The encoder of a small servo motor needs a closed, IP65 cover that also carries its cable socket. Datum: shaft axis and the bearing plate's rear face; z rearward, y up, x right seen from behind. Millimetres.
- Plate: spigot Ø35.97 x 2.6 with an O-ring for a 36 bore; four M2 threads on a Ø42 circle from -30°.
- Inside: board Ø33 at z 14.5 to 16.1; its lead's slack lies behind it, out to z 30.
- On top, a level seat at y 21.2 for a gasketed hood, z 6.7 to 34.2. Socket collar 15 x 4.2 at x -2.2, z 25.2. M2 screws at x -9.8, z 17.7; x 4.4, z 30.9; x 2.2, z 18.2, reaching ≤2.6.
- M3 mounting bolts on a Ø45 circle from 45° are tightened past the cover with a 2.5 key.
- Nothing beyond z 47, screw heads included.
- 20,000 a year.

A deep closed cup with a sealed mouth suits die casting, here in A380, with the mouth bored and the outside painted.

The inside tapers by 1.7° from 34.6 mm, so it leaves about 0.3 mm round the board. It is 31.5 mm deep, enough for the lead's slack. With a 4 mm back the cover is 35.5 mm long. The mouth is bored to 36 mm, 3.2 mm deep, so the spigot never bottoms, and has a 0.3 mm chamfer for the O-ring.

The outside has 0.8° of draft and drops by 0.5 mm over its length. A gasket would seal unevenly on that slope, so a slide in the die forms a level pad for the hood. The window is 15.2 x 4.4 mm, 0.1 mm clear of the collar all round. The two hood screws have blind threads.

The corners are cut back to 12.8 mm from the axis, with a 4 mm chamfer at the root, for the bolts' key. Four 2.4 mm holes run the full length for the cover's screws.

The part in build123d (millimetres):

```python
"""Rear cover."""

from math import cos, radians, sin, tan
from build123d import *

FRAME = 42
HALF = FRAME / 2
RELIEF, RELIEF_ROOT = 12.8, {fillet: 3.3, chamfer: 4}  # corner reliefs: the cover's have a flat root, which clears the key of an M3 ISO 4762 bolt
PLATE_END = 53
COVER_END = 88.5
COVER_L = COVER_END - PLATE_END
COVER_EDGE = 1.3
RELIEF_BLEND = 1
BACK_BLEND = 0.4
COVER_DRAFT = 0.8
CORE_DRAFT = 1.7
LEAD_IN = 0.3
BORE = 36  # the mouth, which takes the bearing plate's spigot
SPIGOT_SEAT = 3.2
SCREW_CIRCLE, PINWHEEL = 42, 30
PITCH = {2: 0.4, 2.5: 0.45, 3: 0.5}
CLEARANCE = {2: 2.4, 2.5: 2.9}
HOOD_TAP = 3.4
COVER_ROOM_D, COVER_BACK = 34.6, 4
PAD_H = 0.2
POWER, ENCODER = 1, -1
HOOD_L = 27.5
HOOD_W = 20.2
NOSE_W = 14
HOOD_LIFT = 1
NECK_AT, NECK_R, SHOULDER_R, SHOULDER_ANGLE = {POWER: 1.3, ENCODER: 0.8}, 4, 7.5, {POWER: 45, ENCODER: 55}
SCREW_INSET = 3
HOOD_AT = {POWER: (-5.5, 24.5, FRAME + HOOD_LIFT), ENCODER: (5.8, 59.7, FRAME + PAD_H + HOOD_LIFT)}
HOOD_SCREW_AT = {POWER: (9.6, 24.8), ENCODER: (11, 24.2)}
GASKET_INSET = 0.6
BASE_SCREW_AT = (8, 11.5)
SOCKET_AT = 18.5
ROW_END = 9
CONTACT_PITCH = {POWER: 3.8, ENCODER: 2.7}
CONTACT_COUNT = {POWER: 4, ENCODER: 5}
COLLAR_W = 4.2
WINDOW_R = 1.6
WINDOW_PLAY = 0.2


def polar(radius, angle):
    return radius * cos(radians(angle)), radius * sin(radians(angle))


def circle_of(diameter, count, first):
    return [polar(diameter / 2, first + k * 360 / count) for k in range(count)]


def lean(height, draft):
    return height * tan(radians(draft))


COVER_SCREWS = circle_of(SCREW_CIRCLE, 4, -PINWHEEL)


def hood_screws(hand):
    front, rear = HOOD_SCREW_AT[hand]
    return [(hand * (SCREW_INSET - NOSE_W / 2), front), (hand * (HOOD_W - NOSE_W / 2 - SCREW_INSET), rear)]


def base_screw(hand):
    return hand * BASE_SCREW_AT[0], BASE_SCREW_AT[1]


def row_length(hand):
    return (CONTACT_COUNT[hand] - 1) * CONTACT_PITCH[hand]


def socket_centre(hand):
    return hand * (ROW_END - row_length(hand) / 2), SOCKET_AT


def window_size(hand, play=WINDOW_PLAY):
    return row_length(hand) + COLLAR_W + play, COLLAR_W + play


def under_hood(hand, spot, station):
    """A spot of a hood's plan, on top of the motor piece that begins at this station, a distance behind the motor's mounting face."""
    x, y, z = HOOD_AT[hand]
    return -(x + spot[0]), z - HOOD_LIFT - HALF, y + spot[1] - station


def top_face(at):
    return Plane(at, x_dir=(1, 0, 0), z_dir=(0, 1, 0))


def relieved_outline(edge, inset=0.0, root=chamfer):
    with BuildSketch() as outline:
        Rectangle(FRAME - 2 * inset, 2 * (RELIEF - inset))
        Rectangle(2 * (RELIEF - inset), FRAME - 2 * inset)
        root([v for v in outline.vertices() if abs(abs(v.X) - abs(v.Y)) < 0.01], RELIEF_ROOT[root] + inset * (2 - 2 ** 0.5))
        if root is chamfer:
            fillet([v for v in outline.vertices() if max(abs(v.X), abs(v.Y)) < HALF - inset - 0.01], RELIEF_BLEND + inset)
        fillet([v for v in outline.vertices() if max(abs(v.X), abs(v.Y)) > HALF - inset - 0.01], edge - inset)
    return outline.sketch


def hood_outline(hand, side=0.0, front=0.0, rear=0.0):
    """A hood's plan, set in from the skirt at its sides and ends."""
    angle = SHOULDER_ANGLE[hand]
    bends = (NECK_R + SHOULDER_R) * (1 - cos(radians(angle)))
    with BuildSketch() as outline:
        with BuildLine():
            nose = Line((NOSE_W / 2 - side, front), (NOSE_W / 2 - side, NECK_AT[hand]))
            neck = JernArc(nose @ 1, nose % 1, NECK_R + side, -angle)
            ramp = PolarLine(neck @ 1, (HOOD_W - NOSE_W - bends) / sin(radians(angle)), 90 - angle)
            shoulder = JernArc(ramp @ 1, ramp % 1, SHOULDER_R - side, angle)
            Polyline(shoulder @ 1, ((shoulder @ 1).X, HOOD_L - rear), (side - NOSE_W / 2, HOOD_L - rear), (side - NOSE_W / 2, front), nose @ 0)
        make_face()
        if hand == ENCODER:
            mirror(about=Plane.YZ, mode=Mode.REPLACE)
    return outline.sketch


def half_section(*corners):
    """The half section of a round piece, from corners (diameter, z) or (diameter, z, chamfer)."""
    with BuildSketch(Plane.XZ) as section:
        Polygon(*[(d / 2, z) for d, z, *_ in corners], align=None)
        for d, z, size in (corner for corner in corners if len(corner) == 3):
            chamfer(section.vertices().sort_by_distance((d / 2, z, 0))[0], size)
    return section.sketch


def drill_depth(thread, depth):
    return depth + 2 * PITCH[thread]


def tapped_hole(thread, depth):
    """A tapped hole down from z = 0, with its tap drill and the drill's point."""
    core, drilled = thread - PITCH[thread], drill_depth(thread, depth)
    with BuildPart() as hole:
        revolve(half_section((0, 0), (thread, 0), (thread, -depth), (core, -depth), (core, -drilled), (0, -drilled - lean(core / 2, 20))))
    return hole.part


def cover_shell(stock=0.0):
    """The cover as cast, with the level pad for its hood, and longer at the mouth by its stock."""
    depth = COVER_L - COVER_BACK
    with BuildPart() as shell:
        loft([Pos(0, 0, z) * relieved_outline(COVER_EDGE, lean(z, COVER_DRAFT)) for z in (-stock, COVER_L)], ruled=True)
        fillet(shell.edges().group_by(Axis.Z)[-1], BACK_BLEND)
        pad = Plane(under_hood(ENCODER, (0, 0), PLATE_END), x_dir=(-1, 0, 0), z_dir=(0, 1, 0))
        extrude(pad * hood_outline(ENCODER, GASKET_INSET, GASKET_INSET, GASKET_INSET), COVER_BACK, dir=(0, -1, 0))
        revolve(half_section((0, -stock), (COVER_ROOM_D + 2 * lean(stock, CORE_DRAFT), -stock), (COVER_ROOM_D - 2 * lean(depth, CORE_DRAFT), depth), (0, depth)), mode=Mode.SUBTRACT)
        fillet(shell.edges().filter_by(GeomType.CIRCLE).filter_by_position(Axis.Z, depth - 0.01, depth + 0.01), 1.5)
    return shell.part


with BuildPart() as cover:
    add(cover_shell())
    revolve(half_section((0, 0), (BORE + 2 * LEAD_IN, 0), (BORE, LEAD_IN), (BORE, SPIGOT_SEAT), (0, SPIGOT_SEAT)), mode=Mode.SUBTRACT)
    with Locations(*COVER_SCREWS):
        Hole(CLEARANCE[2] / 2)
    top = tapped_hole(2, HOOD_TAP)
    with Locations(*[top_face(under_hood(ENCODER, at, PLATE_END)) for at in hood_screws(ENCODER)]):
        add(top, mode=Mode.SUBTRACT)
    # window for the encoder lead, and the socket base's thread
    with BuildSketch(top_face(under_hood(ENCODER, socket_centre(ENCODER), PLATE_END))):
        RectangleRounded(*window_size(ENCODER), WINDOW_R)
    with BuildSketch(top_face(under_hood(ENCODER, base_screw(ENCODER), PLATE_END))):
        Circle(2 / 2)
    extrude(amount=-HALF / 2, mode=Mode.SUBTRACT)

result = cover.part
```
